The 0 V power cables of a 48 V power shelf meet on this bar, which faces the installer. Two insulating posts with M6 threads hold it, 144 mm apart on a level line; call the right one zero. Each post's bolt also clamps a cable lug. Between them seven more M6 lugs must be fitted one by one from the front, with no access behind: two from the rectifiers and five from the site. The posts give 25 mm of free depth behind. Other live parts begin 18 mm right of the first post and a breaker 10 mm left of the last. The bar carries up to 125 A, indoors. Quantity: 2,000 a year.

Nine bolts over 144 mm fall on an 18 mm pitch, which leaves 3.8 mm between bolt flanges of 14.2 mm. The seven middle places get M6 nuts pressed into the back of the bar, so each lug needs only a spanner from the front; the nuts and bolt ends fit in the free depth behind.

The bar is copper, 162 x 25 x 3 mm. Beside an 8.7 mm nut hole 16.3 x 3 = 48.9 mm² remain, so 125 A runs at 2.6 A/mm². The ends stop 9 mm past the posts, which keeps the left one 1 mm short of the breaker.

It is a flat laser blank, tumbled and tinned before the nuts go in.

The model, in CadQuery:

```python
"""Return bar, drawn about the shelf's origin: the right post lies at x = -22, z = 112, and x grows to the installer's left.
The bar's back lies at y = 323.5, and y grows towards the installer."""

import cadquery as cq

D = 350
CLEAR = {3: 3.6, 4: 4.5, 6: 6.6}
CLINCH = {3: (4.2, 6.3, 1.5), 4: (5.4, 7.9, 2), 6: (8.7, 11, 4)}  # shank, body, height
DIN_D = 7.5
SHOULDER = 44
POLE = 18
DIN_Y = D - 1 - SHOULDER
DIN_Z = 112
CARRIER_Y = DIN_Y - DIN_D
T_BAR = 3
BUS_W = 25
POST_H = 25
RETURN_X = [-22 + i * POLE for i in range(9)]  # surge protector, two rectifiers, five field returns, earth
RETURN_Y = CARRIER_Y + 1 + POST_H

RETURNS = [(x, 0) for x in RETURN_X]
RETURN_POSTS, RETURN_NUTS = RETURNS[::8], RETURNS[1:8]

bar = (
    cq.Workplane("XZ", origin=(0, RETURN_Y, DIN_Z))
    .moveTo((RETURN_X[0] + RETURN_X[-1]) / 2, 0)
    .rect(RETURN_X[-1] - RETURN_X[0] + 2 * 9, BUS_W)
    .extrude(-T_BAR)
    .edges("|Y")
    .fillet(3)
    .pushPoints(RETURN_POSTS)
    .hole(CLEAR[6])
    .pushPoints(RETURN_NUTS)
    .hole(CLINCH[6][0])
)

result = bar
```
